This hollow shaft turns a robot's forearm and lets the wrist's cable through. Distances run rearward from its joint with the arm tube. The tube offers a flat face, a 95 bore 6 deep, and ten M10 threads on a 119 circle.

On the shaft sit, in order: a taper roller bearing of 100 bore at 185 to 210; a 2 mm shim; a gear of 92 bore at 212 to 253, with a 12 x 8 x 32 key; an M90x2 lock nut at 253 to 269; and an oil seal for an 85 shaft at 278 to 290. All of them are fitted from the rear.

Peak torque from the gear is 1,500 N m, at up to 35 rpm and ±300°. The cable is 17 thick, with plugs that need 35, and twists inside, so give it all the bore you can. 1,500 a year.

Everything is fitted from the rear, so the diameters fall step by step: a 138 flange, 100.02 for the bearing, 92.1 for the gear, the M90 thread, and 85 for the seal.

The 73 mm bore is that of the steel tube it is turned from. It leaves 4.5 mm under the keyway, the thinnest place that carries torque. Away from the keyway, 1,500 N m gives only about 16 MPa of shear in the gear's seat. The gear is pressed on with 0.1 mm and keyed as well. The step from 100 to 92 is the shoulder on which it stops.

The flange is 16 thick, with ten 11 mm holes, and a 94.9 spigot centres it in the arm tube. I use 42CrMo4. The seats and the seal's track are ground last, after threading, milling and drilling, the track to 0.4 µm so that the lip lasts. The rear end has a smooth lead-in down to 80.5, at 30° to the axis and 3.9 long; the lip runs well ahead of it. A 0.8 chamfer would leave that end 83.4 across, on which the lip can fold or tear as the seal is pushed on. The corner between lead-in and track is polished round, so that no edge is left to cut the lip.

CAD program (build123d, mm):

```python
"""Tube shaft. z = 0 is its rear end and z points forward; the joint's face lies at z = 290."""

import math
from typing import NamedTuple
from build123d import *

FRONT = (1, 0, 0)
BACK = (-1, 0, 0)
LEFT = (0, 1, 0)
RIGHT = (0, -1, 0)
UP = (0, 0, 1)
PITCH = {4: 0.7, 5: 0.8, 6: 1, 8: 1.25, 10: 1.5, 12: 1.75, 16: 2, 20: 2.5, 30: 3.5, 36: 2}
CLEAR = {4: 4.5, 5: 5.5, 6: 6.6, 8: 9, 10: 11, 12: 13.5, 16: 17.5, 20: 22, 30: 35}


class Seat(NamedTuple):
    """A round machined face or bore. Its floor lies at `at`, whose z points out of the metal."""
    at: Location
    d: float
    height: float
    cored: float = 0  # the opening that is there before
    boss: float = 0  # a spigot that is left standing
    fit: bool = False  # finished to size, with a lead-in
    island: float = 0  # the middle that the cutter stays out of


class Flat(NamedTuple):
    """A milled plane face."""
    at: Location
    length: float
    width: float


class Groove(NamedTuple):
    """A snap ring's groove in a bore."""
    at: Location
    d: float
    width: float


class Keyway(NamedTuple):
    """A round-ended slot for a parallel key, DIN 6885 A. Its floor lies at `at`, whose x runs along it."""
    at: Location
    length: float
    width: float
    depth: float
    height: float  # of the key


class Holes(NamedTuple):
    """A pattern of holes in the face at `at`, whose z points out of the metal."""
    at: Location
    points: list
    d: float
    depth: float
    thread: float = 0  # tapped length
    sink: tuple = ()  # counterbore: diameter, depth
    reamed: bool = False
    fine: float = 0  # the pitch of a fine thread
    eased: bool = False  # it stays open, so its mouth is countersunk

    def places(self, lift=0.0):
        return [self.at * Pos(x, y, lift) for x, y in self.points]

    @property
    def pitch(self):
        return self.fine or PITCH[self.d]

    @property
    def drill(self):
        return round(self.d - self.pitch + 0.01, 1) if self.thread else self.d

    @property
    def point(self):
        return 0 if self.thread and self.drill > 30 else self.drill / 2 / math.tan(math.radians(59))


class Spots(NamedTuple):
    """Spot faces for screw heads. They lie at `at`, under the cast skin, and its z points out of the metal."""
    at: Location
    points: list
    d: float
    hole: float = 0  # through which the cutter comes from behind

    def places(self):
        return [self.at * Pos(x, y) for x, y in self.points]


class Turned(NamedTuple):
    """Steps of (diameter, length) along z from 0, outside and in the bore."""
    outside: list
    bore: list = []
    chamfer: float = 0.8
    sharp: float = 0  # the diameter whose edges are left for the hob

    @property
    def length(self):
        return sum(length for _, length in self.outside)


class Bearing(NamedTuple):
    name: str
    kind: str
    bore: float
    outer: float
    width: float
    grams: float
    inner_share: float = 0.5  # of the mass

    @property
    def journal(self):
        """Within m6, or toward the top of k6 for the small bearings."""
        return self.bore + (0.02 if self.bore > 20 else 0.012)

    @property
    def seat(self):
        """N7."""
        return self.outer - 0.02


def on(x, y, z, way=UP):
    """A place whose z points along `way`."""
    return Plane((x, y, z), x_dir=LEFT if way in (FRONT, BACK) else FRONT, z_dir=way).location


def polar(radius, angle):
    return radius * math.cos(math.radians(angle)), radius * math.sin(math.radians(angle))


def circle_of(count, d, start=0.5):
    return [polar(d / 2, 360 * (k + start) / count) for k in range(count)]


def corners_of(length, width):
    return [(i * length / 2, j * width / 2) for i, j in ((1, 1), (-1, 1), (-1, -1), (1, -1))]


def outline(at, corners, inset=0.0):
    """A sketch through corners (x, y) or (x, y, radius)."""
    with BuildSketch(Plane(at)) as sketch:
        area = sum(a[0] * b[1] - a[1] * b[0] for a, b in zip(corners, corners[1:] + corners[:1]))
        Polygon(*[c[:2] for c in (corners if area > 0 else corners[::-1])], align=None)
        for x, y, radius in (c for c in corners if len(c) > 2):
            fillet(sketch.vertices().sort_by_distance((x, y, 0))[0], radius)
        if inset:
            offset(amount=-inset, kind=Kind.INTERSECTION)
    return sketch.sketch


def oblong(x0, x1, y0, y1, radius=0):
    return [(x, y, radius) if radius else (x, y) for x, y in ((x0, y0), (x1, y0), (x1, y1), (x0, y1))]


STOCK, SPOT = 3, 2  # machining allowance on castings, and that of their spot faces
LEAD_IN, RIM_BREAK = 0.8, 0.5
REAR_BEARING = Bearing("Rear tube bearing", "taper roller bearing 32920", 100, 140, 25, 1150)
PRESSURE_ANGLE = 25
TUBE_SHAFT = Turned([(85, 17), (90, 24), (92.1, 37), (REAR_BEARING.journal, 196), (138, 16), (94.9, 5)], [(73.025, 295)])
GEAR_KEY = Keyway(Pos(41, 0, 59) * Rot(0, 90, 0), 32, 12, 5, 8)
TUBE_SHAFT_HOLES = Holes(on(0, 0, 290), circle_of(10, 119), CLEAR[10], 17)
SEAL_LEAD_D, SEAL_LEAD_ANGLE = 80.5, 30  # the cone at the rear end, over which the seal's lip is pushed; its corner with the track is polished round
CUT = Mode.SUBTRACT


def side_view(y):
    """The place of an outline given as (x, z); its z points to the right."""
    return on(0, y, 0, RIGHT)


def block(sketch, amount, edge=0.0, taper=0.0):
    """An extrusion whose far edges are rounded."""
    with BuildPart() as part:
        extrude(sketch, amount, taper=taper)
        if edge:
            way = sketch.faces()[0].normal_at() * amount
            fillet(part.faces().sort_by(Axis((0, 0, 0), way))[-1].edges(), edge)
    return part.part


def spun(points):
    """A solid of revolution about z through corners (r, z) or (r, z, radius)."""
    with BuildPart() as part:
        revolve(outline(side_view(0), points), Axis.Z)
    return part.part


def drum(at, d, z0, z1, bore=0.0, edge=0.0, taper=0.0):
    """A cylinder or ring from z0 to z1, which narrows and is rounded toward z1."""
    lean = abs(z1 - z0) * math.tan(math.radians(taper))
    tip = (d / 2 - lean, z1, edge) if edge else (d / 2 - lean, z1)
    return spun([(bore / 2, z0), (d / 2, z0), tip, (bore / 2 + lean if bore else 0, z1)]).moved(at)


def cutter(cut):
    """The room that one machined feature takes away."""
    if isinstance(cut, Flat):
        return block(outline(Pos(), corners_of(cut.length, cut.width)), STOCK + 1)
    if isinstance(cut, Groove):
        return drum(Pos(), cut.d, 0, cut.width)
    if isinstance(cut, Keyway):
        return make_key(cut)
    if isinstance(cut, Spots):
        return drum(Pos(), cut.d, 0, 2 * SPOT)
    r = cut.d / 2
    if isinstance(cut, Seat):
        inner, top = (cut.boss or cut.island) / 2, cut.height
        if cut.fit and cut.boss:
            return spun([(inner, 0), (r, 0), (r, top + 0.2), (inner - LEAD_IN - 0.2, top + 0.2), (inner, top - LEAD_IN)])
        mouth = [(r, top - LEAD_IN), (r + LEAD_IN + 0.2, top + 0.2)] if cut.fit else [(r, top + 0.2)]
        return spun([(inner, 0), (r, 0), *mouth, (inner, top + 0.2)])
    mouth = [(cut.sink[0] / 2, 1), (cut.sink[0] / 2, -cut.sink[1]), (r, -cut.sink[1])] if cut.sink else [(r, 1)]
    if cut.eased:
        mouth = [(r + RIM_BREAK + 1, 1), (r, -RIM_BREAK)]
    thread = [(r, -cut.thread), (cut.drill / 2, -cut.thread)] if cut.thread else []
    return spun([(0, 1), *mouth, *thread, (cut.drill / 2, -cut.depth), (0, -cut.depth - cut.point)])


def machine(*cuts):
    """Takes seats, faces, grooves and holes out of the part that is being built."""
    for cut in cuts:
        tool = cutter(cut)
        with Locations(*(cut.places() if isinstance(cut, (Holes, Spots)) else [cut.at])):
            add(tool, mode=CUT)


def contour(steps, chamfer, way=1, sharp=0):
    """The (r, z) line of turned steps with every outer corner broken; way is -1 in a bore."""
    points, z = [], 0
    for k, (d, length) in enumerate(steps):
        r, rises = d / 2, [way * (d - steps[j][0]) / 2 if 0 <= j < len(steps) else math.inf for j in (k - 1, k + 1)]
        first, second = (min(chamfer, rise / 2) if d not in (0, sharp) and rise > 0 else 0 for rise in rises)
        points += [(r - way * first, z), (r, z + first)] if first else [(r, z)]
        z += length
        points += [(r, z - second), (r - way * second, z)] if second else [(r, z)]
    return points


def toothed_rim(teeth):
    """A sketch of involute teeth on a narrow rim; one tooth stands on x."""
    m, count, angle = teeth.module, teeth.count, math.radians(PRESSURE_ANGLE)
    base, tip = m * count / 2 * math.cos(angle), teeth.tip / 2
    root = tip - 2.25 * m

    def half_tooth(r):
        roll = math.acos(min(1, base / r))
        return math.degrees((math.pi / 2 + 2 * teeth.shift * math.tan(angle) - teeth.backlash / m) / count + math.tan(angle) - angle - math.tan(roll) + roll)

    start, pitch = max(base, root + 0.3 * m), 360 / count
    radii = [start + (tip - start) * k / 4 for k in range(5)]
    rising, falling = [polar(r, -half_tooth(r)) for r in radii], [polar(r, half_tooth(r)) for r in radii[::-1]]
    foot = half_tooth(root)
    gap = [falling[-1], polar(root, foot), polar(root, pitch - foot), polar(start, pitch - half_tooth(start))]
    curve = Edge.make_spline if count < 30 else lambda points: Edge.make_three_point_arc(*points[::2])
    tooth = [curve(rising), Edge.make_three_point_arc(rising[-1], (tip, 0), falling[0]), curve(falling), *map(Edge.make_line, gap, gap[1:])]
    rim = Wire([edge.rotate(Axis.Z, k * pitch) for k in range(count) for edge in tooth])
    return Face(rim, [Wire.make_circle(root - 1)]).moved(Pos(0, 0, teeth.start))


def hub_keyway(key):
    """Its width, and its floor's distance from the axis."""
    return key.width, key.at.position.X + key.height + 0.3


def turned(shape, *cuts, teeth=None, key=None):
    steps = [(d - 4.5 * teeth.module - 0.5 if teeth and d == teeth.tip else d, length) for d, length in shape.outside]
    with BuildPart() as part:
        inside = contour(shape.bore or [(0, shape.length)], shape.chamfer, -1)
        revolve(outline(side_view(0), contour(steps, shape.chamfer) + inside[::-1]), Axis.Z)
        machine(*cuts)
        if teeth:
            extrude(toothed_rim(teeth), teeth.width, dir=UP)
        if key:
            width, floor = hub_keyway(key)
            extrude(outline(Pos(), oblong(0, floor, -width / 2, width / 2)), shape.length, mode=CUT)
    return part.part


def make_key(keyway):
    with BuildPart() as part:
        with BuildSketch():
            SlotOverall(keyway.length, keyway.width)
        extrude(amount=keyway.height)
    return part.part


with BuildPart() as shaft:
    add(turned(TUBE_SHAFT, TUBE_SHAFT_HOLES, GEAR_KEY))
    add(drum(Pos(), 100, 0, 5, SEAL_LEAD_D, taper=SEAL_LEAD_ANGLE), mode=CUT)

result = shaft.part
```
